The front rail of a cassette awning pulls the cloth out and, when shut, forms the cassette's lower front corner. 2,000 a year, 4,255 mm long, seen from all sides, in rain and salt air.

Shut position, as (depth, height) from the cassette's lower rear corner, in mm:
- Housing floor ends at depth 74. The cover's face is at depth 205 and ends at height 207; behind it a lip at depth 195 hangs to height 169.
- Arm hinge pins cross (132.8, 62), 3,620 mm apart, tilted 37 degrees so that the arms point down and outward. Their connectors have flat bases 36 mm from the pins and 74 high, each held by one M10 bolt with a 16 mm hexagon head, 6.4 thick.
- Cloth: 0.5 mm thick, hemmed round a 5.6 mm rope, arriving near (195, 150) from inside.
- End plates on 4.8 mm tapping screws.

Loads: 250 N hung at the middle; 520 N of cloth pull, spread evenly.

One section over 4 m long with a rope channel, a bolt slot and a visible face calls for an extrusion: 6063-T6, 2.5 mm walls, sawn, drilled and painted.

The front is flush with the cover, with a 30 mm radius at the lower corner. The top stops at height 201, which leaves 6 mm under the cover. Inside, a web tilted 37 degrees is the connectors' seat. Its slot is 16.6 mm wide and 7 mm deep behind a 10.5 mm mouth, so bolt heads slide in and can't turn. A ledge above it squares the connectors.

The rope channel is 8.4 mm across with a 3 mm mouth: the hem slides in from the end and can't pull out.

250 N at mid-span gives 226 Nm, and the rail's own weight about 60. The front wall alone, 198 mm high, keeps that under 20 MPa. The bottom wall alone holds the bow from the cloth's pull to about 10 mm. Two open ports take the end screws, and four 8 mm holes let rain out.

CAD program (OpenSCAD, mm):

```openscad
// Lead rail.

$fn = 96;
eps = 0.01;

length = 4267;  // the cassette's, over the screws of its own end plates
plate_t = 4;
end = length / 2 - plate_t - 4;
depth = 205;
lip_u = 195;
floor_u = 74;
wall = 3.2;
port_d = 3.8;
drain_x = [-2050, -1800, 1800, 2050];
drain_d = 8;
rail_drain_u = 110;
channel_d = 8.4;
shoulder_at = [70, 88];
pitch = 8;
elbow_roll = 14.5;
elbow_offset = 34;
wrist_pitch = pitch + 2 * elbow_roll;
fork_h = 74;
base_gap = 26;
connector_base = 10;
rail_z = 3;
rail_top = 201;
rail_wall = 2.5;
rail_r = 30;
rail_end = end + 2;  // its plates pass outside the cover's lip
rail_rope = [195.5, 150];
rail_mouth = 36.5;
rail_ports = [[196.5, 115], [190.5, 17.5]];  // the plates' screws
wrist_angle = -pitch - elbow_roll;
wrist_at = shoulder_at + 2 * elbow_offset * [cos(wrist_angle), sin(wrist_angle)];

web = base_gap + connector_base;
back = floor_u + 7 - rail_wall / 2;
corner_r = 2 + rail_wall / 2;  // outside, at the lip and the floor's back edge

// Points along a quarter circle, from angle a0 to a1.
function arc(centre, r, a0, a1) =
    let (n = $fn / 4)
    [for (i = [0:n]) let (a = a0 + (a1 - a0) * i / n) centre + r * [cos(a), sin(a)]];

// The profile's plane, moved to centre and turned by angle.
module turned(centre, angle) {
    translate(centre) rotate(angle) children();
}

// A rectangle between two corners.
module block(x0, x1, y0, y1) {
    translate([x0, y0]) square([x1 - x0, y1 - y0]);
}

// A round channel for a screw, bead or rope in the children, with its mouth toward angle.
module channel(centre, bore, mouth, angle, rim = 2.5, aside = 0) {
    difference() {
        union() {
            children();
            turned(centre, angle) circle(d = bore + 2 * rim);
        }
        turned(centre, angle) {
            circle(d = bore);
            block(0, bore / 2 + rim + 0.5, aside - mouth / 2, aside + mouth / 2);
        }
    }
}

// Holes through the floor whose underside is at z.
module drains(u, z) {
    for (x = drain_x)
        translate([u, z - eps, x])
            rotate([-90, 0, 0])
                cylinder(d = drain_d, h = wall + 1 + eps);
}

module shell() {
    lip_centre = [depth - corner_r, rail_top - corner_r];
    bend_centre = [depth - rail_r, rail_z + rail_r];
    back_centre = [back + corner_r, rail_z + corner_r];

    polygon(concat(
        [[lip_u + 0.1, rail_top]],
        arc(lip_centre, corner_r, 90, 0),
        arc(bend_centre, rail_r, 0, -90),
        arc(back_centre, corner_r, -90, -180),
        [[back, 11], [back + rail_wall, 11]],
        arc(back_centre, corner_r - rail_wall, 180, 270),
        arc(bend_centre, rail_r - rail_wall, -90, 0),
        arc(lip_centre, corner_r - rail_wall, 0, 90),
        [[lip_u + 0.1, rail_top - rail_wall]]
    ));
}

// the connectors' seat, with a slot for M10 bolt heads
module seat() {
    turned(wrist_at, -wrist_pitch)
        difference() {
            union() {
                block(web, web + rail_wall, -44.2, 68.2);
                block(web - 2, web + eps, fork_h / 2 + 0.3, fork_h / 2 + 3);
                block(web, web + 13.5, -10.8, 10.8);
            }
            block(web + 4, web + 11, -8.3, 8.3);
            block(web - 1, web + 5, -5.25, 5.25);
        }
}

module profile() {
    channel(rail_rope, channel_d, 3, 180 - rail_mouth, 3.3, 2.7)
        channel(rail_ports[0], port_d, 2, 180, 4.5)
            channel(rail_ports[1], port_d, 2, 135, 4.5) {
                shell();
                seat();
            }
}

difference() {
    linear_extrude(2 * rail_end, center = true) profile();
    drains(rail_drain_u, rail_z);
}
```
